A white, 1.8 m greeter figure needs human-looking legs and a pelvis. They are appearance only, since steel posts inside carry the body. Heights are from the floor, x from the middle (its left is plus), y to the back.

- Stands on a disc 500 mm across, top at 6, centred at y 15.
- Two 32 mm posts at x ±101, y 22 are lowered through the waist and both soles.
- A deck 245 x 176 mm (y -91.5 to 84.5), with a skirt from 1068 to 1088, closes the waist. A turning band starts at 1090.
- A 14 mm tube meets the left post from behind at height 176, 18 degrees off straight back, toward the middle.
- A cable grommet for a 12 mm hole sits in the back of the left calf at x 122, height 110.
- Indoors, 10 to 35 °C.
- 60 a year.

This is a large, hollow, closed shape that carries no load, wanted 60 times a year without a seam to fill. Rotomoulding in HDPE gives it in one piece with a 3.5 mm wall. The widest line of every section lies on one plane, from y 45 at the floor to about 0 at the waist, so the mould can part there into a front and a back half. A saddle closes the arch between the thighs.

The shell is moulded with a dome over the waist, which is cut off at 1086. HDPE grows about 0.16 mm per kelvin over this height, so 35 °C adds 2.4 mm after a cut at 20 °C. The 4 mm up to the turning band takes that. The opening leaves about 1 mm beside and behind the deck's skirt and up to 3 mm in front, which steadies the top and lets it slide. Posts get 34 mm holes and the tube 16 mm, so neither loads the shell.

The part in build123d (millimetres):

```python
"""Legs."""

import functools
import math
from build123d import *
from build123d import SkipClean

UP = (0, 0, 1)
FRONT = (0, -1, 0)
WAIST_Z = 1088  # seam on which the upper body turns
LEG_WALL, LEG_EDGE = 3.5, 6
BASE_T = 6
LEG = [(-14, 80, 192, -128, 139, 3, 2.2), (12, 77, 195, -133, 143, 3, 2.2), (26, 77, 195, -131, 142, 3, 2.2), (42, 77, 191, -120, 140, 2.8, 2.2), (62, 76, 184, -82, 132, 2.5, 2.2), (86, 73, 175, -42, 120, 2.3, 2.2),
       (120, 72, 168, -16, 108, 2.2, 2.2), (200, 75, 167, -13, 100, 2.2, 2.2), (280, 72, 168, -19, 101, 2.2, 2.2), (353, 65, 171, -27, 106, 2.1, 2.2), (420, 48, 174, -34, 112, 2.1, 2.2),
       (464, 42, 174, -38, 110, 2.1, 2.2), (515, 50, 166, -42, 95, 2.1, 2.2), (553, 57, 159, -46, 82, 2.2, 2.2), (592, 53, 157, -52, 79, 2.3, 2.2), (660, 42, 169, -66, 85, 2.2, 2.2),
       (724, 35, 176, -80, 92, 2.2, 2.2), (825, 19, 174, -90, 100, 2.2, 2.2), (868, 9, 168, -90, 106, 2.2, 2.3), (892, -8, 163, -89, 114, 2.2, 2.4), (930, -50, 153, -88, 122, 2.3, 2.5),
       (975, -104, 141, -88, 114, 2.4, 2.5), (1026, -124, 124, -89, 94, 2.5, 2.5), (1060, -127, 127, -95, 89, 2.7, 2.7), (1088, -127, 127, -97, 89, 2.8, 2.8), (1110, -127, 127, -97, 89, 2.8, 2.8)]
LEG_SWELLS = [(104, 585, 26, 30, 9), (104, 630, 40, 13, -4), (78, 675, 22, 40, 7), (125, 760, 32, 90, 6), (0, 925, 36, 42, 15), (0, 1010, 45, 55, 6), (92, 1040, 34, 15, 7),
              (88, 1012, 36, 11, -4), (58, 975, 13, 30, -4), (38, 925, 12, 30, -4), (118, 380, 14, 110, 4)]  # knees, thighs, belly, hip crests, groin, shins
CROTCH_Y, CROTCH_Z, CROTCH_R = 8, 853, 92
LEG_BANDS = (50, 135, 310, 500, 640, 800, 985)
LEG_MID, LEG_RAKE = 45, 0.042  # the widest line of the legs, y at the floor and its fall per mm of height
POST_X = 101
POST_Y = 22
POST_D = 32
BRACE_TURN = 18
BRACE_TOP = 72
BRACE_BOLT_Z = 176
FEEDER_X = 122
FEEDER_Z = 110
GROMMET_D = 12
LEG_TOP, LEG_DOME = WAIST_Z - 2, 20  # the moulding's dome is cut off at a height measured from the soles
CUT = Mode.SUBTRACT
FAR = 2000


def sin(degrees):
    return math.sin(math.radians(degrees))


def cos(degrees):
    return math.cos(math.radians(degrees))


def box(x, y, z):
    """A box between two values on each axis."""
    (x0, x1), (y0, y1), (z0, z1) = sorted(x), sorted(y), sorted(z)
    return Solid.make_box(x1 - x0, y1 - y0, z1 - z0, Plane((x0, y0, z0)))


def rod(start, way, d, length):
    return Solid.make_cylinder(d / 2, length, Plane(start, z_dir=way))


def grow(*solids):
    add(list(solids), clean=False)


def cut(*solids):
    add(list(solids), mode=CUT, clean=False)


def sculpted(make):
    """For pieces that are cut from a skin: their faces stay as the cuts leave them."""
    @functools.cache
    @functools.wraps(make)
    def made(*sizes):
        merging, SkipClean.clean = SkipClean.clean, False
        piece = make(*sizes)
        SkipClean.clean = merging
        return piece
    return made


def span(x=(-FAR, FAR), y=(-FAR, FAR), z=(-FAR, FAR)):
    return box(x, y, z)


def polar(r, degrees, z=0):
    return Vector(r * cos(degrees), r * sin(degrees), z)


def even(rows, count):
    """Rows at even steps, on curves that pass through the given ones and never overshoot them."""
    steps = [math.hypot(b[0] - a[0], max(abs(v - u) for u, v in zip(a[1:5], b[1:5]))) for a, b in zip(rows, rows[1:])]
    rates = [[(v - u) / h for u, v in zip(a, b)] for a, b, h in zip(rows, rows[1:], steps)]
    slopes = [rates[0], *([2 * p * q / (p + q) if p * q > 0 else 0 for p, q in zip(a, b)] for a, b in zip(rates, rates[1:])), rates[-1]]
    out = []
    for i in range(count):
        s, k = i * sum(steps) / (count - 1), 0
        while k < len(steps) - 1 and s > steps[k]:
            s, k = s - steps[k], k + 1
        t, h = s / steps[k], steps[k]
        out.append([(1 + 2 * t) * (1 - t) ** 2 * a + t * (1 - t) ** 2 * h * p + t * t * (3 - 2 * t) * b + t * t * (t - 1) * h * q for a, b, p, q in zip(rows[k], rows[k + 1], slopes[k], slopes[k + 1])])
    return out


def swell_at(swells, x, z):
    return sum(rise * math.exp(-((u - sx) / wide) ** 2 - ((z - sz) / high) ** 2) for sx, sz, wide, high, rise in swells for u in ((x, -x) if sx else (x,)))


def ring(row, points, swells=(), crowd=0.0, mid=None, seam=180):
    """Points round one section, from the seam (degrees from the front); crowd draws them toward the front."""
    z, x0, x1, y0, y1, n_front, n_back = row
    middle, out = mid(z) if mid else (y0 + y1) / 2, []
    for k in range(points):
        turn = seam + 360 * k / points
        turn -= math.degrees(crowd * sin(turn))
        c, s = cos(turn), sin(turn)
        n, depth = (n_front, middle - y0) if c > 0 else (n_back, y1 - middle)
        r = (abs(c) ** n + abs(s) ** n) ** (-1 / n)
        x = (x0 + x1) / 2 + (x1 - x0) / 2 * r * s
        out.append(Vector(x, middle - depth * r * c - swell_at(swells, x, z) * min(1, 2 * max(c, 0)) ** 2, z))
    return out


def skin(rows, wall=0.0, sections=16, points=32, **look):
    """A smooth solid lofted along z through the rows; with wall, the room inside it."""
    grid = [ring(row, points, **look) for row in even(rows, sections)]
    if wall:
        inward = lambda i, k: (grid[min(i + 1, sections - 1)][k] - grid[max(i - 1, 0)][k]).cross(grid[i][(k + 1) % points] - grid[i][k - 1]).normalized()
        grid = [[p + inward(i, k) * wall for k, p in enumerate(line)] for i, line in enumerate(grid)]
        for i in (0, -1):
            level = sum(p.Z for p in grid[i]) / points
            grid[i] = [Vector(p.X, p.Y, level) for p in grid[i]]
    return Solid.make_loft([Wire([Edge.make_spline(line, periodic=True, parameters=list(range(points + 1)))]) for line in grid])


def leg_middle(z):
    return LEG_MID - LEG_RAKE * z


@sculpted
def leg_skin(wall=0.0):
    """One loft for each leg, taken in bands, which keeps its faces to a handy size."""
    whole = skin(LEG, wall, 48, 44, swells=LEG_SWELLS, crowd=0.3, mid=leg_middle, seam=100)
    levels = [BASE_T + wall, *LEG_BANDS, LEG_TOP + LEG_DOME - wall]
    bands = [(whole & span(z=z)).solid() for z in zip(levels, levels[1:])]
    for end in (0, -1):
        bands[end] = bands[end].fillet(LEG_EDGE - wall, bands[end].edges().group_by(Axis.Z)[end])
    r = CROTCH_R - wall
    arch = Wire([Edge.make_three_point_arc((-34, 0, r + 7), (0, 0, r), (34, 0, r + 7)), *Wire.make_polygon([(34, 0, r + 7), (46, 0, r - 4), (46, 0, 0), (-46, 0, 0), (-46, 0, r - 4), (-34, 0, r + 7)], close=False).edges()])
    saddle = Solid.revolve(Face(arch), 360, Axis.X).moved(Pos(0, CROTCH_Y, CROTCH_Z + CROTCH_R)) & span(z=(0, CROTCH_Z + CROTCH_R - 12))  # closes the arch between the thighs
    half = bands[0].fuse(*bands[1:]).fuse(saddle) & span(x=(0, FAR))
    return half.fuse(half.mirror(Plane.YZ)).solid()


BRACE_WAY = polar(1, 90 + BRACE_TURN)
POSTS = [(s * POST_X, POST_Y) for s in (1, -1)]
LEG_HOLES = [*[((x, y, BASE_T), UP, POST_D + 2, 8) for x, y in POSTS], (tuple(Vector(POST_X, POST_Y, BRACE_BOLT_Z) + BRACE_WAY * BRACE_TOP), tuple(-BRACE_WAY), 16, 34), ((FEEDER_X, 118, FEEDER_Z), FRONT, GROMMET_D, 20)]


@sculpted
def make_legs():
    with BuildPart() as legs:
        grow(leg_skin())
        cut(leg_skin(LEG_WALL))
        cut(span(z=(LEG_TOP, FAR)), *[rod(*hole) for hole in LEG_HOLES])
    return legs.part


result = make_legs()
```
